Behind a walking robot's hips the thighs swing 30° back and 45° outward and push into the body's skin, which must give way and spring back. Taking heights from the floor and depth from the upright plane through the hips, this skin meets the back cover at 985 mm and the belly skin in that plane; it is 286 mm wide and 93 mm deep at 885 mm. A hard carrier, to which it is bonded, supports it from 912 to 981 mm. The thighs leave it a half width of 143 mm at 880, 90 at 850, 54 at 792 and 40 at 752 mm, down to the crotch at 739. Two carrier screws at x = ±120, height 922, must stay within reach from behind. Indoor use, 20 a year.

A hard shell would either stop the stride or crack, so this skin is chloroprene rubber, which stands rubbing and repeated bending. It is 2.5 mm thick, and thicker only at its floor in the crotch.

Only the upper band is bonded to the carrier. Below 912 mm the skin hangs free, and there the thighs can push it in.

The shape is an open dish that faces forward, cut away at both thighs to leave a tapering strip between the legs. A dish like this comes out of a two-part mould, and the rubber peels off any slight undercut. One simple mould is a fair outlay at 20 a year.

The upper edge stops 0.3 mm short of the waist line, its half of the seam. Two holes of 6.4 mm let a screwdriver reach the carrier's screws, so the carrier can be taken off without tearing the bonded skin from it.

The part in CadQuery (millimetres):

```python
"""Seat cover."""

import math
import cadquery as cq

WALL = 2.5
SEAM = 0.6
POST_WELL = 6.4
TORSO_ROWS = [(739, -60, 60, -24, 24, 2.6), (746, -80, 80, -42, 43, 2.6), (762, -104, 104, -60, 63, 2.6), (795, -128, 128, -76, 83, 2.6),
              (840, -141, 141, -83, 93, 2.6), (885, -143, 143, -86, 93, 2.6), (912, -140, 140, -88, 90, 2.6), (942, -131, 131, -89, 85, 2.6),
              (971, -122, 122, -90, 81, 2.6), (995, -120, 120, -91, 80, 2.7), (1031, -122, 122, -92, 81, 2.8), (1076, -131, 131, -93, 86, 2.8),
              (1112, -141, 141, -96, 92, 2.8), (1150, -149, 149, -105, 97, 2.8), (1200, -150, 150, -108, 100, 2.9), (1245, -150, 150, -101, 99, 3),
              (1285, -143, 143, -86, 92, 3), (1312, -134, 134, -70, 82, 2.8), (1328, -115, 115, -60, 75, 2.4), (1339, -90, 90, -55, 71, 2.2),
              (1347, -74, 74, -48, 69, 2.1), (1355, -61, 61, -42, 68, 2)]
WAIST_SEAM = 985
GROIN_EDGE = [(26, 730), (40, 752, 30), (54, 792, 120), (86, 850, 60), (143, 880), (180, 884), (180, 730)]
SEAT_TIES = [(120, 922), (-120, 922)]
FAR = 200


def polar(radius, angle):
    return radius * math.cos(math.radians(angle)), radius * math.sin(math.radians(angle))


def oval(level, u0, u1, v0, v1, fullness, widest):
    """A closed superellipse, raised to level."""
    points = []
    for k in range(20):
        c, s = polar(1, 81 + 18 * k)
        reach = (abs(c) ** fullness + abs(s) ** fullness) ** (-1 / fullness)
        v = widest + reach * s * (v1 - widest if s > 0 else widest - v0)
        points.append(cq.Vector((u0 + u1 + reach * c * (u1 - u0)) / 2, v, level))
    return cq.Wire.assembleEdges([cq.Edge.makeSpline(points, periodic=True, parameters=list(range(21)))])


def evenly(rows):
    """Rows at even steps, on curves that pass through the given ones and never overshoot them."""
    steps = [math.hypot(b[0] - a[0], max(abs(v - u) for u, v in zip(a[1:5], b[1:5]))) for a, b in zip(rows, rows[1:])]
    rates = [[(v - u) / h for u, v in zip(a, b)] for a, b, h in zip(rows, rows[1:], steps)]
    slopes = [rates[0], *([2 * p * q / (p + q) if p * q > 0 else 0 for p, q in zip(a, b)] for a, b in zip(rates, rates[1:])), rates[-1]]
    out, count = [], round(1.7 * len(rows))
    for i in range(count):
        s, k = i * sum(steps) / (count - 1), 0
        while k < len(steps) - 1 and s > steps[k]:
            s, k = s - steps[k], k + 1
        t, h = s / steps[k], steps[k]
        weights = ((1 + 2 * t) * (1 - t) ** 2, t * t * (3 - 2 * t), t * (1 - t) ** 2 * h, t * t * (t - 1) * h)
        out.append([sum(w * v for w, v in zip(weights, column)) for column in zip(rows[k], rows[k + 1], slopes[k], slopes[k + 1])])
    return out


def sculpted(rows, inset=0):
    """A loft through rows. With inset it is the room inside, which runs past the open top and stops short of the shut bottom."""
    rows = evenly([(*r, (r[3] + r[4]) / 2) for r in rows])
    if inset:
        inner = []
        for k, row in enumerate(rows):
            a, b = rows[max(k - 1, 0)], rows[min(k + 1, len(rows) - 1)]
            sides = [row[i] + inset * math.hypot(1, (b[i] - a[i]) / (b[0] - a[0])) * (1 if i % 2 else -1) for i in range(1, 5)]
            if row[0] >= rows[0][0] + inset:
                inner.append([row[0] + 0.3 * (k == len(rows) - 1), *sides, *row[5:]])
        rows = inner
    return cq.Workplane(obj=cq.Solid.makeLoft([oval(*row) for row in rows]))


# leg opening, with its corners rounded
groin = cq.Workplane("XZ").polyline([p[:2] for p in GROIN_EDGE]).close().extrude(FAR, both=True)
for x, z, *radius in GROIN_EDGE:
    if radius:
        groin = groin.edges(cq.selectors.NearestToPointSelector((x, 0, z))).fillet(radius[0])

torso_shell = (
    sculpted(TORSO_ROWS)
    .cut(sculpted(TORSO_ROWS, WALL))
    .cut(groin)
    .cut(groin.mirror("YZ"))
)

# the rear half below the waist seam
region = cq.Workplane("XY", origin=(0, 0, 730)).box(
    340, FAR, WAIST_SEAM - SEAM / 2 - 730, centered=(True, False, False)
)
driver_holes = cq.Workplane("XZ").pushPoints(SEAT_TIES).circle(POST_WELL / 2).extrude(-FAR)  # for the driver

result = torso_shell.intersect(region).cut(driver_holes)
```
